- Needed: 50,000 a year, as the housing of the server half of a blind-mate coolant coupling. It screws into the server and holds a nose that floats sideways.
- Datum: the front rim, on which a cap seats. Depths run toward the tail.
- Cap: M24 × 1 spigot, reaching 6.5 deep.
- Under it: a 0.5 washer and the nose's flange, both 22.6 across, the flange 3.2 thick, with 0.2 end play. They shift up to 1.05 mm any way, the washer 0.1 more.
- An O-ring under the flange, 2 mm cord, 18.8 outside, slides on the cup. The nose's coolant opening is 9 mm.
- Tail: ISO 11926-3 stud, 3/4-16 UNF, 11.1 long, neck 16.76; 50 Nm.
- Water-glycol, 60 °C, copper in the loop; 20.7 bar test.
- Room: 32 mm across, 16 mm from port face to rim.
- The cap's rim is 26.8 across; a spanner must pass over it.

The O-ring slides on this piece, so the floor is the surface that matters: plain, flat and turned to Ra 0.4 in the same holding as the rim and thread. Its depth is 6.5 + 0.5 + 3.2 + 0.2 = 10.4 mm, held to 0.02, as it sets the ring's squeeze. The material is 316 bar.

- Below the thread the chamber opens to 24.9, just enough for the washer at its furthest.
- The tail's bore is 11 mm. It covers the nose's opening at full float but for 0.05 mm, and its broken edge stays inside the O-ring's track.
- The floor is 3.3 thick. The port's preload, 50 Nm ÷ (0.2 × 19.05 mm) = 13.1 kN, shears it at about 75 MPa round the neck; bending adds to that, so this is the place to test.
- The outside is 28 mm, with six 27 mm flats near the rim. They clear the cap and leave 1.5 mm outside the thread.

CAD program (CadQuery, mm):

```python
"""Cup, tail down: z runs up from the tail's tip, and the front rim, from which depths are given, is at CUP_TOP."""

from math import ceil, radians, tan
import cadquery as cq

EDGE = 0.2  # edge break
CHAMFER = 0.3  # edges that a hand meets
PLUG_TAIL = (19.05, 25.4 / 16, 11.1, 16.76, 2.5)  # 3/4-16 UNF, tightened to 50 Nm
NECK_R = 0.4  # under the shoulder
THREAD_DEPTH, THREAD_ROOT, THREAD_ANGLE = 0.613, 1 / 6, 60  # UN form; depth and root width in pitches
FLAT_RUNOUT = 0.5  # radius at the foot of the spanner flats
CUP_D, CUP_AF, CUP_FLAT_H, CUP_TOP, CUP_CHAMFER = 28, 27, 6, 24.8, 0.5
CUP_BORE, FLOOR_Z = 11, 14.4  # the plain floor carries the tail's preload, and the float seal slides on it
CHAMBER_D, CHAMBER_H = 24.9, 4.2  # room for the flange to float
CAP_THREAD = 24


def taper(d1, d2, angle):
    """Length of a cone between two diameters."""
    return abs(d1 - d2) / 2 / tan(radians(angle))


def half_section(*corners):
    """Half section of a turned piece, from (diameter, z) corners."""
    return cq.Workplane("XZ").polyline([(d / 2, z) for d, z in corners]).close()


def rims(piece, *places):
    """The circular edges at (diameter, z)."""
    return piece.edges("%CIRCLE").filter(
        lambda e: any(abs(2 * e.radius() - d) < 0.001 and abs(e.Center().z - z) < 0.001 for d, z in places)
    )


def stud_end(thread, pitch, length, neck_d, neck_w):
    """Corners of a tail, from its chamfered tip through the O-ring's neck to the shoulder."""
    flank = taper(thread, neck_d, 45)
    return [(neck_d, 0), (thread, flank), (thread, length - neck_w - flank), (neck_d, length - neck_w), (neck_d, length)]


def thread_turns(thread, pitch, length, neck_d, neck_w):
    """The groove of a tail's thread, turn by turn, from before the tip into the neck."""
    root, height = thread / 2 - THREAD_DEPTH * pitch, THREAD_DEPTH * pitch + 0.05
    narrow = THREAD_ROOT * pitch / 2
    wide = narrow + height * tan(radians(THREAD_ANGLE / 2))
    turn = (
        cq.Workplane("XZ")
        .polyline([(root, -narrow), (root + height, -wide), (root + height, wide), (root, narrow)])
        .close()
        .sweep(cq.Wire.makeHelix(pitch, pitch, root), isFrenet=True)
    )
    return [turn.translate((0, 0, k * pitch)) for k in range(-1, ceil((length - neck_w) / pitch))]


def spanner_flats(across, top, height):
    """What six short flats take away."""
    flat = (
        cq.Workplane("XZ")
        .center(across / 2, top - height)
        .rect(height / 3, 2 * height, centered=False)
        .extrude(across / 5, both=True)
        .edges("|Y")
        .fillet(FLAT_RUNOUT)
    )
    return [flat.rotate((0, 0, 0), (0, 0, 1), 60 * k) for k in range(6)]


shoulder, chamber_top = PLUG_TAIL[2], FLOOR_Z + CHAMBER_H
cup = half_section(
    *stud_end(*PLUG_TAIL), (CUP_D, shoulder), (CUP_D, CUP_TOP), (CAP_THREAD, CUP_TOP),
    (CAP_THREAD, chamber_top), (CHAMBER_D, chamber_top), (CHAMBER_D, FLOOR_Z),
    (CUP_BORE, FLOOR_Z), (CUP_BORE, 0),
).revolve(360, (0, 0, 0), (0, 1, 0))
cup = rims(cup, (CUP_D, CUP_TOP)).chamfer(CUP_CHAMFER)
cup = rims(cup, (CUP_D, shoulder), (CUP_BORE, 0), (CUP_BORE, FLOOR_Z)).chamfer(CHAMFER)
cup = rims(cup, (CAP_THREAD, CUP_TOP)).chamfer(EDGE)
cup = rims(cup, (PLUG_TAIL[3], shoulder)).fillet(NECK_R)
for flat in spanner_flats(CUP_AF, CUP_TOP, CUP_FLAT_H):
    cup = cup.cut(flat)
for turn in thread_turns(*PLUG_TAIL):
    cup = cup.cut(turn)

result = cup
```
